Design the quick-change base that stays under a cinema camera and slides fore and aft in a gimbal until the camera balances. 50 a year.

Use the camera's front face as y = 0, with y aft, and the gimbal's bed as z = 0.
- The camera is 120 wide and 124 long, and its underside is at z = 11. Two 1/4-20 threads, 7 deep, are at y = 49 and 79 on the centre line; other cameras have theirs elsewhere on that line. Screw heads are 11 across and 3.4 high.
- The bed is 32 long, with one fixed and one clamping jaw. Both are 7 high and lean inward at 60°, meeting the bed 60 apart.
- An accessory bracket meets the base at y = -1, with M3 screws at x = ±12, z = 5.5.
- A bought sprung plunger, 6 in diameter and 10.5 long, stands at x = -15, y = 69. Its pin drops behind the bed as a safety catch.

The camera set weighs 3.7 kg and pulls with up to 68 N.

The base must slide without play and clamp hard, so it is an accurate dovetail milled from 6061 bar, its 60° flanks cut with a chamfer mill.

It is 116 mm long on a 32 mm bed, which gives travel for balancing. It is about 59 mm wide at the bottom and 47 at the top. A 1 mm upright land takes off the sharp lower edges, which would bruise and spoil the fit.

A stepped slot, 6.6 mm wide above and 12 mm below, takes the camera screws anywhere along 60 mm. The heads sink fully inside, under 5 mm of metal, so the underside slides freely.

Pockets from below leave a 2 mm roof and save weight. They stop 13 mm short of the front end, where two M3 threads, 7 mm deep, take the bracket. One pocket is split by a solid bridge with a 6.1 mm hole through all 11 mm for the plunger.

The model, in FreeCAD:

```python
"""Camera plate. The origin lies 19 mm aft of the camera's front face and 54 mm above the gimbal's bed."""

import math
import FreeCAD as App
import Part
from FreeCAD import Vector

DOWN = Vector(0, 0, -1)
AFT = Vector(0, 1, 0)
SIDES = (1, -1)
PITCH = {2: 0.4, 2.5: 0.45, 3: 0.5, 4: 0.7, 5: 0.8}  # ISO 261 coarse


def both_sides(half):
    """An outline from its half on the +x side."""
    return half + [(-x, *rest) for x, *rest in reversed(half)]


def bores(kind, d, depth, way, places):
    # kind: through, blind, reamed, threaded (right through), tapped (blind)
    return [(kind, d, depth, way, Vector(*p)) for p in places]


SLIDE = 0.1
CAMERA_Z = (-43, 77)
DOVETAIL, DOVETAIL_HALF, PLATE_Z, PLATE_Y, PLATE_LAND = 60, 30, -54, (-20, 96), 1
CAMERA_SLOT = (45, 60)
CAMERA_SCREW_Z = -48
BRIDGE_SCREWS = [(s * 12, -48.5) for s in SIDES]
CAMERA_PLATE_BORES = bores("tapped", 3, 7, AFT, [(x, PLATE_Y[0], z) for x, z in BRIDGE_SCREWS])
CATCH_AT = (-15, 50)
CATCH_D = 6
CATCH_BORE = bores("through", CATCH_D + SLIDE, CAMERA_Z[0] - PLATE_Z, DOWN, [(*CATCH_AT, CAMERA_Z[0])])


def block(x, y, z, radius):
    """A box between pairs of limits, its upright edges rounded."""
    box = Part.makeBox(max(x) - min(x), max(y) - min(y), max(z) - min(z), Vector(min(x), min(y), min(z)))
    return box.makeFillet(radius, [e for e in box.Edges if e.BoundBox.ZLength > 1])


def slot(width, roof):
    r = width / 2
    y0 = CAMERA_SLOT[0] - CAMERA_SLOT[1] / 2
    y1 = CAMERA_SLOT[0] + CAMERA_SLOT[1] / 2
    a, b = Vector(r, y0, PLATE_Z), Vector(r, y1, PLATE_Z)
    c, d = Vector(-r, y1, PLATE_Z), Vector(-r, y0, PLATE_Z)
    wire = Part.Wire([
        Part.LineSegment(a, b).toShape(),
        Part.Arc(b, Vector(0, y1 + r, PLATE_Z), c).toShape(),
        Part.LineSegment(c, d).toShape(),
        Part.Arc(d, Vector(0, y0 - r, PLATE_Z), a).toShape(),
    ])
    return Part.Face(wire).extrude(Vector(0, 0, roof - PLATE_Z))


def tap_drill(d, depth):
    """Diameter and full depth of the hole under a thread."""
    return d - PITCH[d], depth + 3 * PITCH[d]


def drill(piece, table):
    for kind, d, depth, way, at in table:
        piece = piece.cut(Part.makeCylinder(d / 2, depth, at, way))
        if kind == "tapped":
            drill_d, drill_depth = tap_drill(d, depth)
            piece = piece.cut(Part.makeCylinder(drill_d / 2, drill_depth, at, way))
    return piece


def flank(z):
    """Half the dovetail's width at a height."""
    return DOVETAIL_HALF - (z - PLATE_Z) / math.tan(math.radians(DOVETAIL))


land, top = PLATE_Z + PLATE_LAND, CAMERA_Z[0]
points = [Vector(x, PLATE_Y[0], z) for x, z in both_sides([(flank(land), PLATE_Z), (flank(land), land), (flank(top), top)])]
profile = Part.Face(Part.makePolygon(points + points[:1]))
piece = profile.extrude(Vector(0, PLATE_Y[1] - PLATE_Y[0], 0))

for width, roof in ((12, CAMERA_SCREW_Z), (6.6, top)):
    piece = piece.cut(slot(width, roof))

front, back = PLATE_Y[0] + 13, PLATE_Y[1] - 4
for s, y in ((1, (front, back)), (-1, (front, CATCH_AT[1] - CATCH_D)), (-1, (CATCH_AT[1] + CATCH_D, back))):
    piece = piece.cut(block((s * 8.5, s * 21.5), y, (PLATE_Z, top - 2), 4))

piece = drill(piece, CAMERA_PLATE_BORES + CATCH_BORE)

result = piece
Part.show(result)
```
